- A small window in the nose of a toy quadcopter. It lets a blue lamp show which way the craft points, and should look black when the lamp is off.
- Datum: the seat in the nose, measured along the window's axis.
- Outward of the seat: a hole 4.3 mm across. The nose's face slopes and cuts the axis 1.3 mm out.
- Inward of the seat: a hole 2.9 mm across through a wall 1.2 mm thick.
- The lamp sits 4.6 mm behind the seat and a little below the axis.
- It is fixed for good, carries no load, and meets splashes and knocks.
- 100,000 a year.

Smoked polycarbonate gives the black look while passing the lamp's light, and it stands knocks. The lens is injection moulded and parted at its shoulder, so the two halves of the tool pull straight apart.

The head is 4.1 mm across, which leaves 0.1 all round in the outer hole. Its shoulder lands on the seat and sets the depth. A 2.8 mm stem centres it in the inner hole and runs 1.4 mm back, so it passes the 1.2 mm wall by 0.2. Cement goes on the shoulder. The stem's end is chamfered by 0.3 to find the hole.

The front is a dome 1.6 high at the middle and 0.9 at the edge. On the axis it stands 0.3 mm proud of the sloping nose.

CAD program (OpenSCAD, mm):

```openscad
// Lens. The nose window; z = 0 is the shoulder that it is cemented to.

$fn = 96;

LENS_D = 4.1;
LENS_STEM_D = 2.8;
LENS_SEAT_X = 2.4;
NOSE_INSIDE_X = 1.2;

r = LENS_D / 2;
stem = LENS_STEM_D / 2;
length = LENS_SEAT_X - NOSE_INSIDE_X + 0.2;

top = 1.6;   // crown of the dome
edge = 0.9;  // rim of the dome
dome_r = (r^2 + (top - edge)^2) / (2 * (top - edge));
dome_angle = asin(r / dome_r);
steps = 24;

rotate_extrude()
    polygon(concat(
        [[0, -length], [stem - 0.3, -length], [stem, 0.3 - length], [stem, 0], [r, 0]],
        [for (i = [steps:-1:0])
            let (a = dome_angle * i / steps)
            [dome_r * sin(a), top - dome_r * (1 - cos(a))]]
    ));
```
